Each pair of legs under our router table needs a tie at the top. The legs are 100 mm square steel tubes whose inner faces stand 1,440 mm apart, and their tops are level with the deck's underside. The tie's top must be level with them too, because the deck planks rest on it; they are screwed down elsewhere.

It carries up to 800 N from deck and stock, evenly spread, with no more than 0.2 mm of sag. It also keeps the legs square when the heads reverse across the bed and push the frame sideways with about 200 N. The frame is welded and painted. We build 100 tables a year with three pairs of legs each, so 300 ties.

Two loads meet here: the deck's weight, and the sideways push that tries to fold the corner between tie and leg. Height helps with both, so I use a 50 x 100 x 4 mm tube of S235 on edge. It sags about 0.11 mm under 800 N, and its 100 mm of height gives a deep welded corner.

The tube is sawn square to 1,440 mm and fits between the legs. At 50 mm wide it leaves 25 mm of leg on each side for the weld. Both ends are shut by the legs' walls, so the tube would be sealed as the last weld closes. One 8 mm hole in the middle of the lower wall lets the hot gas out. The upper wall stays plain for the planks.

CAD program (FreeCAD, mm):

```python
"""Leg member."""

import FreeCAD as App
import Part
from FreeCAD import Vector

SIDE_W = 100
SIDE_X = 870
SIDE_IN = SIDE_X - SIDE_W / 2
LEG_W = 100
LEG_X = SIDE_IN - LEG_W / 2
TIE_L = 2 * LEG_X - LEG_W
CROSS_W, CROSS_H, CROSS_WALL = 50, 100, 4
VENT_HOLE = 8


def rounded_bar(width, height, radius, length):
    """A bar along x, centred on the origin, with its long edges rounded."""
    bar = Part.makeBox(length, width, height, Vector(-length / 2, -width / 2, -height / 2))
    long_edges = [e for e in bar.Edges if e.BoundBox.XLength > length / 2]
    return bar.makeFillet(radius, long_edges)


def box_tube(width, height, wall, length):
    outer = rounded_bar(width, height, 2 * wall, length)
    inner = rounded_bar(width - 2 * wall, height - 2 * wall, wall, length)
    return outer.cut(inner)


member = box_tube(CROSS_W, CROSS_H, CROSS_WALL, TIE_L)
vent = Part.makeCylinder(VENT_HOLE / 2, 2 * CROSS_WALL, Vector(0, 0, -CROSS_H / 2 - CROSS_WALL / 2))
member = member.cut(vent)

result = member
Part.show(result)
```
